Owners lift a pool robot from the water by this arch over its nose.

- Load: 150 N upward at the middle.
- Seat: two flat areas on the front shell, in one plane that faces up and leans 29° forward. Datum is the plane's middle point, 334 mm ahead of the rear axle and 218 mm above the floor.
- Holes for 4.2 mm screws, driven from below: 111 mm to each side and 11 mm back along the plane, and 114 mm to each side and 29 mm back.
- Each seat ends at an upright wall 40 mm behind the datum.
- A separate liner, 2.5 mm thick, is welded in round the hand's opening and forms the face under the fingers.
- A gloved hand must fit.
- The hood slopes down behind and under the grip. A finger hollow 72 mm wide in its middle has its floor 42 mm above the datum; just beside the hollow the hood is about 54, 47 and 29 mm above the datum at 32, 22 and 7 mm behind it.
- The robot may be 330 mm high at most.
- It is used submerged, where trapped air would lift the nose, and dries in the sun. Yearly need: 30,000.

A solid arch this thick would sink and warp in the mould, so I make an open shell of 2.5 mm ASA and let the liner close it. Together they form a box about 34 mm deep and at least 13 mm high. Taken as a beam resting on screws 222 mm apart, 150 N gives 8.3 N m, or about 11 MPa in that section. ASA carries several times that.

The hand's opening is 196 mm wide between the legs. The hood behind the grip sets its height: with the grip 20 mm lower and 10 mm further back, the hood would come within 22 mm of its lower rear edge at the finger hollow and within 19 mm beside it, and gloved fingers are about 25 mm thick. At this height the gaps are about 45 and 41 mm, and the top is 312 mm above the floor. The liner has to follow, so I ask its designer to move its arch up 20 mm and forward 10 mm, and to fit its rear edge to the handle's rear wall, which leans 39°. Each foot has two hollow bosses that take the screws from below, so no heads show. The bosses run up to the roof, which makes their core pins about 50 mm long, but the screws bite near the pins' roots, where the holes stay true. The grip stands above and ahead of the feet and pries on them, so the front screws see about 115 N each and the rear ones about half of that. Two inner ribs, 45 mm either side of the middle, stiffen the grip. A 9 × 4.5 mm slot lets the air out when the robot sinks. It lies at the roof's rear edge, which is the highest; in the front half of the roof it would leave some 6 cm³ of air behind it. The ribs reach from the roof to the liner, and if they also ran from wall to wall, they would shut 30 to 40 cm³ of air into each end of the grip. So each stops at least 5 mm short of the rear wall, from roof to liner, and the air passes there to the slot; the gap draws with the core. The part lies in the mould square to its feet, so the core draws straight out of the open underside.

The model, in build123d:

```python
"""Handle. X to the right, Y forward from the rear axle, Z up from the floor; the brief's datum is the origin of SEAT."""

import math
from build123d import *

WALL = 2.5
ROOT = WALL / 2  # radius of the inside corners of walls that carry load
HANDLE_LEAN, FOOT_Y = 29, 294.5
SEAT = Plane((0, 334, 218), (1, 0, 0), (0, math.sin(math.radians(HANDLE_LEAN)), math.cos(math.radians(HANDLE_LEAN))))  # the handle's feet stand on it
FOOT_SCREWS = [(s * x, y) for s in (1, -1) for x, y in ((111, -11), (114, -29))]
HANDLE_FRONT = [(126, 200), (123, 219), (114, 263), (99, 287), (76, 301), (40, 304), (0, 304)]  # cages of its outer edges (x, z)
HANDLE_REAR = [(142, 216), (136, 242), (128, 272), (113, 295), (86, 308), (45, 312), (0, 312)]
HANDLE_FACES = (((334, 218), 26), ((343, 312), 39))  # a point (y, z) and the lean of the front and rear faces
HANDLE_GAP = [(101, 170, 0), (98, 266, 30), (76, 287, 22), (0, 289, 900)]  # the room for the hand, high enough over the hood for a glove
PILOT = {3.5: 2.8, 4.2: 3.4}  # for thread-forming screws


def lean(degrees):
    return math.tan(math.radians(degrees))


def outline(points):
    """A closed wire through corners (u, v), or (u, v, radius) where they are rounded."""
    spots, runs = [Vector(p[0], p[1]) for p in points], []
    for k, (p, b) in enumerate(zip(points, spots)):
        u, v = (spots[k - 1] - b).normalized(), (spots[(k + 1) % len(spots)] - b).normalized()
        half, r = math.radians(u.get_angle(v)) / 2, p[2] if len(p) > 2 else 0
        runs.append([b + u * (r / math.tan(half)), b + (u + v).normalized() * (r / math.sin(half) - r), b + v * (r / math.tan(half))] if r else [b])
    edges = []
    for run, following in zip(runs, runs[1:] + runs[:1]):
        edges += [Edge.make_three_point_arc(*run)] if len(run) > 1 else []
        edges.append(Edge.make_line(run[-1], following[0]))
    return Wire(edges)


def grown(points, by):
    """The corners of an outline that lies so much further out."""
    spots, out = [Vector(p[0], p[1]) for p in points], []
    turn = math.copysign(1, sum(a.cross(b).Z for a, b in zip(spots, spots[1:] + spots[:1])))
    for k, (p, b) in enumerate(zip(points, spots)):
        u, v = (b - spots[k - 1]).normalized(), (spots[(k + 1) % len(spots)] - b).normalized()
        move = (u + v).cross(Vector(0, 0, turn)) * (by / (1 + u.dot(v)))
        r = p[2] if len(p) > 2 else 0
        out.append((b.X + move.X, b.Y + move.Y, r and max(r + by * math.copysign(1, turn * u.cross(v).Z), 0.3)))
    return out


def oblong(w, h, r=0, at=(0, 0)):
    return [(at[0] + i * w / 2, at[1] + j * h / 2, r) for i, j in ((-1, -1), (1, -1), (1, 1), (-1, 1))]


def stacked(*levels):
    """A ruled loft through (wire, z) levels."""
    return Solid.make_loft([Pos(0, 0, z) * wire for wire, z in levels], ruled=True)


def drafted(points, z0, z1, draft=0.0, plane=Plane.XY):
    """An outline extruded from z0 to z1, narrowing by the draft angle on its way."""
    if draft:
        return plane * stacked((outline(points), z0), (outline(grown(points, -abs(z1 - z0) * lean(draft))), z1))
    return plane * Solid.extrude(Pos(0, 0, z0) * Face(outline(points)), (0, 0, z1 - z0))


def block(x, y, z):
    return Solid.make_box(abs(x[1] - x[0]), abs(y[1] - y[0]), abs(z[1] - z[0]), Plane((min(x), min(y), min(z))))


def turned(points, at=(0, 0), plane=Plane.XY):
    """A profile (r, z) revolved about an upright axis."""
    return plane * Pos(at[0], at[1]) * Solid.revolve(Plane.XZ * Face(outline(points)), 360, Axis.Z)


def post(at, d, z0, z1, draft=1.0, plane=Plane.XY):
    """A round boss or hole of diameter d at z0, narrowing by the draft angle toward z1."""
    return turned([(0, z0), (d / 2, z0), (d / 2 - abs(z1 - z0) * lean(draft), z1), (0, z1)], at, plane)


def pilot(at, screw, z0, z1, plane=Plane.XY):
    """The hole for a thread-forming screw that enters at z0, with its lead-in."""
    r, way = PILOT[screw] / 2, math.copysign(1, z1 - z0)
    return turned([(0, z0 - way), (r + 0.5, z0 - way), (r + 0.5, z0), (r + 0.05, z0 + way * 0.6), (r + 0.05 - abs(z1 - z0) * lean(0.65), z1), (0, z1)], at, plane)


def refine(points):
    """One step of cubic subdivision of an open cage; its ends stay."""
    out = [points[0]]
    for a, b, c in zip(points, points[1:], points[2:]):
        out += [(a + b) / 2, (a + b * 6 + c) / 8]
    return [*out, (points[-2] + points[-1]) / 2, points[-1]]


def faired(points, steps=1):
    """Points on the smooth curve of a cage."""
    points = [Vector(p) for p in points]
    for _ in range(steps):
        points = refine(points)
    return [points[0], *((a + b * 4 + c) / 6 for a, b, c in zip(points, points[1:], points[2:])), points[-1]]


def curve(points):
    return Edge.make_spline(points, parameters=list(range(len(points))))


def bow(points):
    """A smooth curve closed by its chord."""
    return Wire([curve(points), Edge.make_line(points[-1], points[0])])


def both_sides(half):
    """A row that runs from the right to the middle, carried on to the left."""
    return [*half, *((-p[0], *p[1:]) for p in half[::-1] if p[0])]


def hanging_boss(at, z, screw, plane=Plane.XY):
    """A hollow screw boss that hangs from a shell down to z."""
    return post(at, 1.9 * screw, z, z + 80, -0.9, plane) - pilot(at, screw, z, z + 79, plane)


def handle_body(inset, edge=0.0):
    """The handle as a solid arch, before the room for the hand is cut."""
    faces = []
    for cage, ((y, z), angle), way in zip((HANDLE_FRONT, HANDLE_REAR), HANDLE_FACES, (-1, 1)):
        arch = faired(both_sides([(x, (h - z) / math.cos(math.radians(angle))) for x, h in cage]))
        normals = [(arch[max(k - 1, 0)] - arch[min(k + 1, len(arch) - 1)]).normalized().cross(Vector(0, 0, 1)) for k in range(len(arch))]
        slant = Plane((0, y, z), (1, 0, 0), (0, -math.cos(math.radians(angle)), math.sin(math.radians(angle))))
        faces.append((arch, normals, slant, -way))
    section = lambda k, deep, less: faces[k][2].offset(faces[k][3] * deep) * bow([p + n * less for p, n in zip(*faces[k][:2])])
    body = Solid.make_loft([section(0, inset, inset), section(1, inset, inset)], ruled=True)
    if edge:
        body = body.fillet(edge, [e for e in body.edges() if e.length > 300])
    return body


def hand_room(more):
    """It runs through the handle, rising toward the rear."""
    slant = Plane((0, 368, 289), (1, 0, 0), (0, -math.cos(math.radians(20)), math.sin(math.radians(20))))
    half = [(x, z - 289, r) for x, z, r in HANDLE_GAP]
    return drafted(grown(both_sides(half), more), -40, 110, 0, slant)


def below_feet(lift):
    return [SEAT.offset(lift) * block((-200, 200), (-150, 100), (-120, 0)), block((-200, 200), (200, FOOT_Y + lift), (150, 300))]


bosses = [hanging_boss(p, 0, 4.2, SEAT) for p in FOOT_SCREWS]
ribs = [drafted(oblong(2.2, 55, 0, (x, -2.5)), 100, 66, 0.7, SEAT) - hand_room(WALL) for x in (-45, 45)]  # they stop short of the rear wall, so that air gets past to the slot
with BuildPart() as handle:
    add(handle_body(0, 3), clean=False)
    add([hand_room(0), *below_feet(0)], mode=Mode.SUBTRACT, clean=False)
    add(handle_body(WALL, ROOT).cut(*bosses, *ribs), mode=Mode.SUBTRACT, clean=False)
    add(SEAT * drafted(oblong(9, 4.5, 2, (0, -31)), 75, 110), mode=Mode.SUBTRACT, clean=False)  # the slot lets the air out where the roof is highest

result = handle.part
```
